A small solar car needs a floor that joins its two side walls and locates the motor over the rear axle; 20,000 a year, assembled by children without tools. Measured from the car's middle (x to the tail, y across), the walls' inner faces are 41 mm apart and their outer faces 45 mm, with slots for a 2 mm sheet 15.5 mm long at x -20 and 16.1, and 6 mm long at 53.5. The motor can, 24.4 mm across, lies along y from 5.5 to 18.3, its axis at x 36.5 and 9.1 mm above the floor's top; a rubber band of 2.5 x 1.4 mm passes over it in two strands and pulls with about 9 N; a gear 22.8 mm across turns at x 38, y -2 to 0, its centre 3 mm below the underside, and drifts 0.5 mm each way.

The motor has to sit at a fixed distance from the axle with nothing to adjust, so the floor itself is the cradle. A laser cuts it from 2 mm plywood, and the accuracy lies in one rectangle: 16.3 mm long, so that the can rests on its two edges and sinks 3.1 mm, and 13.3 mm wide, so that it can't wander along its shaft.

On each side of the seat an opening holds a tongue that points away from the motor. The band hooks under its 4 mm neck, and the 5 mm round head keeps it there. The opening leaves 3.5 mm beside the neck for each 2.5 mm strand. A 4 mm bridge of wood remains next to the seat.

The gear comes up through a slot of 25 x 5 mm, with 1.5 mm free on either side and at each end. Six tabs with chamfered corners end flush with the walls.

CAD program (build123d, mm):

```python
"""Floor."""

from math import cos, radians, sin, sqrt
from build123d import *

PLY = 2
TAB_LEAD = 0.5  # chamfer on the corners of each tab
INNER = 20.5  # half the room between the side plates
OUTER = INNER + PLY
REAR_X = 38
TYRE_R = 15
AXLE_Z = TYRE_R
AXLE_PLAY = 0.3  # in the plain dry bearings of the side plates
MODULE = 0.5
PINION_TEETH = 12
GEAR_TEETH = 44
CENTRES = MODULE * (PINION_TEETH + GEAR_TEETH) / 2 + AXLE_PLAY / 2  # the car's weight lifts the axle in its bearings and closes the mesh to 14
PINION_L = 8  # long, so the mesh survives the axle's end float
MOTOR_LEAN = 6  # degrees ahead of the rear axle
MOTOR_X = REAR_X - CENTRES * sin(radians(MOTOR_LEAN))
MOTOR_Z = AXLE_Z + CENTRES * cos(radians(MOTOR_LEAN))
MOTOR_Y = 5.5  # its front face
MOTOR_R, MOTOR_L, MOTOR_SHAFT = 12.2, 12.8, 10.5  # standard RF-300 can motor with a 2 mm shaft
PINION_Y = MOTOR_Y - MOTOR_SHAFT  # flush with the shaft's end
GEAR_Y = PINION_Y + PINION_L / 2
FLOOR_Z = 18  # underside, above the ground like the other heights here; the floor itself is drawn with its underside on z = 0
FLOOR_TOP = FLOOR_Z + PLY
FLOOR_FROM, FLOOR_TO, FLOOR_R = -38, 62, 2
FLOOR_TABS = [(-20, 15.5), (16.1, 15.5)]  # (x, length)
FLOOR_TABS += [(53.5, 6)]  # behind the rear wheel
SEAT_L = 2 * sqrt(MOTOR_R**2 - (MOTOR_Z - FLOOR_TOP) ** 2)  # the can lies on the two edges of its seat
SEAT_W = MOTOR_L + 0.5
SEAT_Y = MOTOR_Y + MOTOR_L / 2
GEAR_SLOT = (25, 5)
BAND_HOLE, BAND_HOLE_R = (8.5, 11), 1  # on each side of the seat
TONGUE_W, TONGUE_L, TONGUE_HEAD_R = 4, 3, 2.5  # the band hooks under a tongue, behind its round head


def tabs(length, reach):
    """A pair of tabs that reach so far to each side along y, with a lead-in on their corners."""
    with BuildSketch() as pair:
        Rectangle(length, 2 * reach)
        chamfer(pair.vertices(), TAB_LEAD)
    return pair.sketch


def band_opening():
    """An opening beside the motor seat, with a tongue that points away from the motor along +x."""
    with BuildSketch() as opening:
        RectangleRounded(*BAND_HOLE, BAND_HOLE_R, align=(Align.MIN, Align.CENTER))
        Rectangle(2 * TONGUE_L, TONGUE_W, mode=Mode.SUBTRACT)
        with Locations((TONGUE_L, 0)):
            Circle(TONGUE_HEAD_R, mode=Mode.SUBTRACT)
    return opening.sketch


with BuildPart() as floor:
    with BuildSketch():
        with Locations(((FLOOR_FROM + FLOOR_TO) / 2, 0)):
            RectangleRounded(FLOOR_TO - FLOOR_FROM, 2 * INNER, FLOOR_R)
        for x, length in FLOOR_TABS:
            with Locations((x, 0)):
                add(tabs(length, OUTER))
        with Locations((REAR_X, GEAR_Y)):
            Rectangle(*GEAR_SLOT, mode=Mode.SUBTRACT)
        with Locations((MOTOR_X, SEAT_Y)):
            Rectangle(SEAT_L, SEAT_W, mode=Mode.SUBTRACT)
            with PolarLocations(MOTOR_R, 2):
                add(band_opening(), mode=Mode.SUBTRACT)
    extrude(amount=PLY)

result = floor.part
```
